A shaken table takes its push through a hardened pin, 16 mm in diameter with an M6 thread in its top end; design what holds the pin. From the tray's top face downward there is a 10 mm tray with a 72 × 52 mm window, its corners rounded to 4 mm, then a 10 mm aluminium table plate with a 32 mm bore under the window's centre and four M5 threads at ±26 and ±16 mm. The connecting rod pushes the pin with 350 N, alternating at 23 Hz, at 44 mm depth on one table and 64 mm on the other. The uppermost rod begins 34.5 mm down. Nothing may stand above the tray, and the pin must come out from above for service. 600 a year.

Holder and pin should leave as one unit, upward, so the block fills the tray's window and drops through the table plate. It is 71 × 51 × 10 mm, flush with the tray, with a boss of 32 mm diameter and 22 mm length below.

The boss slides closely in the plate's bore and carries the side force; four countersunk M5 screws hold the block down against tipping. It ends 32 mm below the tray face, 2.5 mm above the uppermost rod, to keep the pin's free length short.

The pin is pressed 25 mm deep with 0.03 mm of interference, and a countersunk M6 from above secures it. The press swells the boss by about 0.018 mm, so a boss made to 31.98 mm would keep only 0.002 mm of play in the smallest H7 bore and might stick in the plate. I therefore make it 31.96 mm; with the pin in, it measures 31.98 mm. In the worse case the force acts 32 mm below the boss: 350 × 32 = 11,200 N·mm, or 28 MPa in a 16 mm pin.

I mill it from 6061-T6 bar, with boss and bore finished in one set-up, so the pin stands true to the table.

CAD program (build123d, mm):

```python
"""Drive block, drawn upside down: z = 0 is its top face, flush with the tray's, and z runs downward. Its boss passes the table plate and holds the wrist pin."""

from build123d import *

CLEAR = {4: 4.5, 5: 5.5, 6: 6.6, 8: 9.0, 10: 11.0}
COUNTERSINK = {4: 9.0, 5: 11.2, 6: 13.5}  # ISO 10642 heads
LEAD_IN = 0.5
SLIP = 0.02  # comes off a spigot that slides into an H7 bore
BUSH = (16, 18, 12)
WRIST_SEAT = 25
WRIST_TIGHT = 0.03
BOSS_SWELL = 0.02  # comes off the boss too, as the pressed-in pin swells it by about 0.018
BOSS = (32, 22)
TRAY_T = 10
DRIVE_BLOCK = (71, 51, 4)
DRIVE_SCREWS = [(x, y) for x in (-26, 26) for y in (-16, 16)]  # black and flush in the black block
WRIST_R = (BUSH[0] - SLIP) / 2  # f6, for the ISO 3547 bush
WRIST_BORE, BOSS_R = 2 * WRIST_R - WRIST_TIGHT, (BOSS[0] - SLIP - BOSS_SWELL) / 2
ON = (Align.CENTER, Align.CENTER, Align.MIN)


def countersinks(points, size, plane):
    with Locations(plane), Locations(*points):
        CounterSinkHole(CLEAR[size] / 2, COUNTERSINK[size] / 2, counter_sink_angle=90)


def underside(z=0):
    return Plane((0, 0, z), x_dir=(1, 0, 0), z_dir=(0, 0, -1))


end = TRAY_T + BOSS[1]
with BuildPart() as piece:
    with BuildSketch():
        RectangleRounded(*DRIVE_BLOCK)
    extrude(amount=TRAY_T)
    with Locations((0, 0, TRAY_T)):
        Cylinder(BOSS_R, BOSS[1], align=ON)
    chamfer(piece.edges().group_by(Axis.Z)[-1], LEAD_IN)
    with Locations((0, 0, end)):
        CounterSinkHole(WRIST_BORE / 2, WRIST_BORE / 2 + LEAD_IN, WRIST_SEAT, counter_sink_angle=90)
    countersinks([(0, 0)], 6, underside())
    countersinks(DRIVE_SCREWS, 5, underside())

result = piece.part
```
